A toy elephant walks on stiff legs, and this is the right hind one. It sits on a driven post at the hip and swings 14 degrees each way, in a pocket in the body's side. Distances outward run from the pocket's floor, the others from the hip axis. The post is 8.6 mm round with four flats 6.8 mm apart, from 2.8 to 7.3 mm out; its end has a pilot hole for a 2.3 mm screw with a 6 mm flange. Seen from outside, the flats are turned 15 degrees clockwise from the leg's upright. The pocket's roof is 18.5 mm above the axis, and the sole must lie 41.5 mm below it. A child may push or pull the foot with 50 N from any side. The toy is used indoors, and 200,000 of these legs are made a year.

The 50 N push gives 50 × 41.5 = 2,075 N mm at the hip, too much for a screw's friction, so the socket takes all four flats with 0.1 mm of play on each. Each flat carries about 300 N on 2.6 × 4.3 mm, or 27 MPa on average. The edges see more, so this needs a test.

ABS is tough enough for knocks. The leg is a shell, 1.4 mm thick at the rim and sole and about 1.3 mm on its outer side, open toward the body, so one straight draw forms the outside, the socket and a lengthwise rib without slides. The open face runs 1 mm clear of the pocket's floor.

A 1.4 mm floor over the post's end takes the screw, whose flange sits in a recess 6.8 mm across at its bottom. The top is rounded and reaches 17 mm above the axis, under the roof. The foot is about 33 mm long for a steady stand, with shallow toe grooves and a rounded sole edge.

The part in build123d (millimetres):

```python
"""Right hind leg.

X runs forward and Y up from the hip axis, and Z outward from the leg's open face, which lies 1 mm out from the pocket's floor.
POST_SHOULDER, POST_END and LEG_Z are measured from the toy's middle.
"""

import functools
import math
from bisect import bisect
from itertools import accumulate
from build123d import *

LEAN = math.tan(math.radians(1.5))  # draft of the skins
DRAFT = math.tan(math.radians(0.6))  # draft of ribs, bosses, the post and its socket
PLAY, RUN = 0.2, 0.25  # between pieces that pass or hold each other; on the diameter of moulded bearings
LEG_SPINE = [(0, 19, 180, 0), (0, -20, 180, 0), (2, -56, 180, 0)]
TIP_D = 4.6
FRONT_POST, HIND_POST, POST_SHOULDER, POST_END = (9.8, 8), (8.6, 6.8), 26.5, 31  # the posts that key the legs: diameter, and width over the flats
LEG_Z = 24.7
LEG_WALL, RECESS_D, SOCKET_WALL = 1.4, 6.8, 1.6
FRONT_LEG = dict(knots=[(0, 2.5, 0, 13.6), (0, -10.5, 0, 11.6), (-1.3, -25, 0, 11.3), (1.5, -37.5, 0, 15.8)], deep=1.15, sole=-42, toes=(0, 0), key=0)
HIND_LEG = dict(knots=[(0, 2.6, 0, 14.4), (1.3, -10, 0, 13.4), (1.4, -24, 0, 13.5), (2.8, -36.5, 0, 16.8)], deep=0.92, sole=-41.5, toes=(-6, -1.6), key=-15)
TOE_GROOVES = ([(-4, -30), (10, -30), (24, -30.7), (34, -32.2), (38.5, -35), (37.5, -38.5), (35, -43)],
               [(38.5, -35), (45, -32.2), (57, -30.9), (70, -32.2), (78, -36), (80, -43)])  # degrees round from the front, y
CLEAR_D = 2.5


def polar(at, r, angle):
    return at[0] + r * math.cos(math.radians(angle)), at[1] + r * math.sin(math.radians(angle))


def mixed(a, b, t):
    return tuple(p + (q - p) * t for p, q in zip(a, b))


def flowing(knots, passes=4):
    """The knots with their corners cut until they flow."""
    for _ in range(passes):
        knots = [knots[0], *(mixed(a, b, t) for a, b in zip(knots, knots[1:]) for t in (0.25, 0.75)), knots[-1]]
    return knots


def horn(knots, deep=1.0):
    """A ball that swells and shrinks as it runs along the knots; deep stretches it across the toy."""
    path = flowing(knots)

    @functools.lru_cache(64)
    def tallest(x, y):
        rise = lambda ball: ball[3] ** 2 - (ball[0] - x) ** 2 - (ball[1] - y) ** 2
        k = max(range(len(path)), key=lambda i: rise(path[i]))
        near = path[max(k - 1, 0):k + 2]
        return max((mixed(a, b, t / 6) for a, b in zip(near, near[1:]) for t in range(7)), key=rise)

    def clay(x, y, z):
        cx, cy, out, r = tallest(x, y)
        return math.hypot(x - cx, y - cy, max(z - out, 0) / deep) - r
    return clay


def drafted(clay):
    return lambda *p: clay(*p) + LEAN * p[2]


def leg_clay(leg):
    return drafted(horn(leg["knots"], leg["deep"]))


def crossing(outside, step=1.0):
    """The first t above 0 at which outside(t) turns positive."""
    low = 0.0
    while outside(low + step) < 0:
        low += step
    for _ in range(13):
        step /= 2
        low += step * (outside(low + step) < 0)
    return low


def reach(clay, start, way, depth=0.0):
    """Where a ray from inside comes to depth under the skin; both sides of z = 0 are alike."""
    start, way = Vector(start), Vector(way).normalized()
    (x, y, z), (u, v, w) = start, way
    return start + way * crossing(lambda t: clay(x + u * t, y + v * t, abs(z + w * t)) + depth, 3.0)


def evenly(rows, gaps, count):
    """count + 1 rows at even steps along a chain of rows with these gaps."""
    run = [0, *accumulate(gaps)]
    spots = [(min(bisect(run, s := run[-1] * k / count), len(gaps)) - 1, s) for k in range(count + 1)]
    return [mixed(rows[i], rows[i + 1], (s - run[i]) / gaps[i]) for i, s in spots]


def sculpt(clay, spine, depth, sections, points, skirt):
    """The right half of a clay shape, depth under its skin, lofted through sections along the spine. It runs on past z = 0 by skirt."""
    def across(row, z=0.0):
        x, y, *ends = row
        (ux, uy), (vx, vy) = (polar((0, 0), 1, a) for a in ends)
        path = lambda t: (x + (t * (ux - vx) + (math.hypot(t, 4) - 4) * (ux + vx)) / 2, y + (t * (uy - vy) + (math.hypot(t, 4) - 4) * (uy + vy)) / 2)
        return path, -crossing(lambda t: clay(*path(-t), z) + depth), crossing(lambda t: clay(*path(t), z) + depth)

    def arch(row, count):
        path, a, b = across(row)
        spots = [path((a + b) / 2 - (b - a) / 2 * math.cos(math.pi * k / count)) for k in range(count + 1)]
        return [(x, y, crossing(lambda z: clay(x, y, z) + depth, 4.0) if 0 < k < count else 0) for k, (x, y) in enumerate(spots)]

    line = flowing(spine)
    line = evenly(line, [math.dist(a[:2], b[:2]) for a, b in zip(line, line[1:])], 2400)
    line = [row for row in line if clay(*row[:2], 0) + depth < -0.04]
    line = [line[k] for k in sorted({round((len(line) - 1) * (1 - math.cos(math.pi * k / 160)) / 2) for k in range(161)})]
    marks = [arch(row, 4) for row in line]
    wires = []
    for row in evenly(line, [max(map(math.dist, a, b)) for a, b in zip(marks, marks[1:])], sections):
        fine = arch(row, 3 * points)
        curve = evenly(fine, [math.dist(a, b) for a, b in zip(fine, fine[1:])], points)
        path, a, b = across(row)
        _, a1, b1 = across(row, 0.2)
        ways = [(Vector(*path(a1), 0.2) - Vector(path(a))).normalized(), (Vector(path(b)) - Vector(*path(b1), 0.2)).normalized()]
        top = Edge.make_spline(curve, [way * math.dist(*curve[:2]) for way in ways], parameters=list(range(points + 1)), scale=False)
        under = Edge.make_spline([(*path(b + (a - b) * k / 8), -skirt) for k in range(9)], parameters=list(range(9)))
        wires.append(Wire([top, Edge.make_line(top @ 1, under @ 0), under, Edge.make_line(under @ 1, top @ 0)]))
    return Solid.make_loft(wires)


def cord(points, r):
    """A round tool along the points, for grooves and folds."""
    path = Edge.make_spline(points)
    return Solid.sweep(Face(Wire.make_circle(r, Plane(path @ 0, z_dir=path % 0))), Wire([path]))


def post(at, d, z0, z1, draft=DRAFT):
    """Round, d across at z0, and wider by the draft toward z1."""
    base = Plane((*at, z0), z_dir=(0, 0, z1 - z0))
    return Solid.make_cone(d / 2, d / 2 + draft * abs(z1 - z0), abs(z1 - z0), base) if draft else Solid.make_cylinder(d / 2, abs(z1 - z0), base)


def lead_in(at, d, z, way):
    """The chamfer at the mouth of a hole of d, which runs on from z along way."""
    return post(at, d - 0.1, z + 0.35 * way, z - 0.05 * way, 1)


def outline(corners, grow=0.0):
    """A wire through corners x, y, radius, with its sides moved out by grow."""
    points = [Vector(c[:2]) for c in corners]
    turn = math.copysign(1, sum(a.cross(b).Z for a, b in zip(points, points[1:] + points[:1])))
    arcs = []
    for k, corner in enumerate(corners):
        a, b = (points[k] - points[k - 1]).normalized(), (points[(k + 1) % len(points)] - points[k]).normalized()
        out = Vector(a.Y + b.Y, -a.X - b.X) * (turn / (1 + a.dot(b)))
        tip, convex = points[k] + out * grow, math.copysign(1, a.cross(b).Z * turn)
        r = max(corner[2] + convex * grow, 0.2) if corner[2] else 0
        run = r * math.tan(math.acos(a.dot(b)) / 2)
        arcs.append((tip - a * run, tip - (out - out.normalized()) * (r * convex), tip + b * run))
    edges = []
    for arc, after in zip(arcs, arcs[1:] + arcs[:1]):
        edges += [Edge.make_three_point_arc(*arc)] if arc[0] != arc[2] else []
        edges.append(Edge.make_line(arc[2], after[0]))
    return Wire(edges)


def prism(corners, z0, z1, grow=0.0, draft=DRAFT):
    """The outline at z0, and wider by the draft toward z1."""
    base, tall = Face(outline(corners, grow + draft * abs(z1 - z0))), abs(z1 - z0)
    base = base if base.normal_at().Z > 0 else Face(outline(corners[::-1], grow + draft * tall))
    solid = Solid.extrude_taper(base, (0, 0, tall), math.degrees(math.atan(draft))) if draft else Solid.extrude(base, (0, 0, tall))
    return (solid if z0 > z1 else solid.mirror(Plane.XY)).translate((0, 0, z1))


def oblong(x0, x1, y0, y1, r=0):
    return [(x0, y0, r), (x1, y0, r), (x1, y1, r), (x0, y1, r)]


def about(at, wide, high, r=0):
    return oblong(at[0] - wide / 2, at[0] + wide / 2, at[1] - high / 2, at[1] + high / 2, r)


def leg_form(leg, depth):
    """The leg as one solid, depth under its skin."""
    above_sole = Plane((0, leg["sole"] + depth, 0), z_dir=(0, 1, -LEAN))
    return sculpt(leg_clay(leg), LEG_SPINE, depth, 40, 14, 1).split(above_sole)


def keyed(size, z0, z1, grow=0.0):
    """A post's four flats, narrowest at z1."""
    d, flats = size
    return post((0, 0), d + 2 * grow, z1, z0) & prism(about((0, 0), flats, flats), z1, z0, grow)


@functools.cache
def leg_shell(hind):
    """A hind leg's socket takes only the flats of its post; a front leg's reaches down over the round too."""
    leg, size = (HIND_LEG, HIND_POST) if hind else (FRONT_LEG, FRONT_POST)
    clay, socket, floor = leg_clay(leg), POST_SHOULDER + PLAY - LEG_Z, POST_END - LEG_Z
    mouth = socket if hind else PLAY
    with BuildPart() as room:
        add(leg_form(leg, LEG_WALL))
        add([post((0, 0), size[0] + 2 * SOCKET_WALL + 0.3 * (not hind), mouth, 20), prism(oblong(-0.45, 0.45, -45, -4), 5, 20)], mode=Mode.SUBTRACT)
    with BuildPart() as shell:
        add(leg_form(leg, 0))
        sole = shell.faces().sort_by(Axis.Y)[0]
        fillet(sole.edges().sort_by(SortBy.LENGTH)[-1], 1.6)
        split(bisect_by=Plane.XY)
        add(post((0, 0), RECESS_D, floor + LEG_WALL, 20, LEAN), mode=Mode.SUBTRACT)
        fillet([e for e in shell.edges(Select.LAST) if e.bounding_box().min.Z > floor + LEG_WALL + 1], 0.8)
        for groove, r in zip(TOE_GROOVES, (0.9, 0.8)):
            turn, drop = leg["toes"]
            ways = [(y + drop * (y > leg["sole"]), Vector(math.cos(t := math.radians(a + turn * (a > 0))), 0, math.sin(t))) for a, y in groove]
            add(cord([reach(clay, (0, y, 0), way, 0.4 - r) for y, way in ways], r), mode=Mode.SUBTRACT)
        add(room.part, mode=Mode.SUBTRACT)
        add([keyed(size, socket - 1, floor, PLAY / 2).rotate(Axis.Z, leg["key"]), post((0, 0), CLEAR_D if hind else TIP_D + RUN + 0.1, floor - 1, floor + 2, 0)], mode=Mode.SUBTRACT)
        if not hind:
            add([post((0, 0), size[0] + 0.32, socket, -1), lead_in((0, 0), size[0] + 0.4, mouth, 1)], mode=Mode.SUBTRACT)
    return shell.part


result = leg_shell(True)
```
